Hold a small motor down on a plastic deck; 50,000 a year. Pupils must be able to take it out again with a screwdriver.

Datum: on the deck's top face, under the motor's axis; x along the shaft, y across. The motor's steel can is 20 mm round with two flats 15 mm apart. It lies on one flat and runs from x -9 to +11. The deck is 3 mm thick and ends at x 12.5 and y 17.5. It has holes at x ±2.5, y ±12.5 for the kit's 2.3 mm tapping screws, 4 mm long. A 2 mm axle turns under the deck at y 12.5, its top 4.5 mm below the deck's top face.

A gear on the shaft meshes with one on that axle, so the motor must sit within about 0.1 mm sideways without adjustment. The gears push with 0.5 N and the motor twists with 1.5 mN m. There is no steady load along the shaft.

The working loads are tiny. What counts is that the motor sits in the right place and stays tight, so I want a clamp that stays sprung. I stamp a 10 mm wide strap from 0.5 mm DC01 strip and nickel plate it.

Its legs follow the can's curve through 40 degrees on each side, which locates the motor sideways. The flat middle, 7.6 mm wide, is formed 0.2 mm lower than the can is high. Screwed down, it is forced up and keeps pressing. I estimate 75 N, to be tested. Friction from that is all that holds the motor endwise.

Two feet take four screws, 25 mm apart across and 5 mm along. The holes are 2.4 mm, so the strap can shift only 0.05 mm. Through the 0.5 mm foot the screws reach 3.5 mm below the deck's top, 1 mm clear of the axle. Over the feet the strap spans 31.4 mm and stays on the deck.

CAD program (build123d, mm):

```python
"""Motor strap."""

from math import cos, degrees, radians, sin, tan
from build123d import *

GRID = 5.0
SCREW_HOLE = 2.4  # close on the screws, so that the deck's holes place the strap within 0.05, and with it the gears' mesh
MOTOR_D, MOTOR_FLATS = 20.0, 15.0
STRAP_W = 10.0
STRAP_T = 0.5
STRAP_HOLES, STRAP_SPAN, STRAP_CORNER = 25.0, 31.4, 2.0
STRAP_PAD, STRAP_RISE = 7.6, 5.0  # the dished middle presses on the can; its wings rise by 5 degrees
STRAP_PINCH = 0.2  # the middle is formed so much lower than the can is high; screwed down, it beds on the can and stays sprung, with about 75 N
STRAP_WRAP = 40.0  # degrees that each leg follows the can
STRAP_BEND_R, STRAP_FOOT_R = 0.6, 0.25


def polar(r, angle):
    return r * cos(radians(angle)), r * sin(radians(angle))


def strap_bends():
    """One half of the strap from its middle out: (flat before the bend, angle, inside radius), and the foot's flat. A positive angle turns upward."""
    r, rise, knee = MOTOR_D / 2, radians(STRAP_RISE), radians(STRAP_RISE + 90 - STRAP_WRAP)
    crease = (STRAP_BEND_R + STRAP_T) * tan(rise / 2)
    shoulder = STRAP_BEND_R * tan(knee / 2)
    wy, wz = polar(r, STRAP_WRAP)
    dy, dz = wy - STRAP_PAD / 2, wz - (MOTOR_FLATS / 2 - STRAP_PINCH)
    wing = (dy * cos(radians(STRAP_WRAP)) + dz * sin(radians(STRAP_WRAP))) / cos(radians(STRAP_WRAP) - rise)
    slant = (dy * sin(rise) - dz * cos(rise)) / cos(radians(STRAP_WRAP) - rise)
    foot = STRAP_FOOT_R + STRAP_T
    bends = [
        (STRAP_PAD / 2 - crease, STRAP_RISE, STRAP_BEND_R),
        (wing - crease - shoulder, -degrees(knee), STRAP_BEND_R),
        (slant - shoulder, -STRAP_WRAP, r),
        (MOTOR_FLATS / 2 - foot, 90, STRAP_FOOT_R),
    ]
    return bends, STRAP_SPAN / 2 - r - foot


bends, foot = strap_bends()
with BuildPart() as strap:
    with BuildSketch(Plane.YZ):
        with BuildLine():
            at, heading = Vector(0, MOTOR_FLATS - STRAP_PINCH + STRAP_T / 2), 0
            for flat, angle, radius in bends:
                run = PolarLine(at, flat, heading)
                at, heading = JernArc(run @ 1, run % 1, radius + STRAP_T / 2, angle) @ 1, heading + angle
            PolarLine(at, foot, heading)
            mirror(about=Plane.YZ)
            offset(amount=STRAP_T / 2, kind=Kind.INTERSECTION)
        make_face()
    extrude(amount=STRAP_W / 2, both=True)
    with BuildSketch():
        RectangleRounded(STRAP_W, STRAP_SPAN, STRAP_CORNER)
        with GridLocations(GRID, STRAP_HOLES, 2, 2):
            Circle(SCREW_HOLE / 2, mode=Mode.SUBTRACT)
    extrude(amount=MOTOR_D, mode=Mode.INTERSECT)

result = strap.part
```
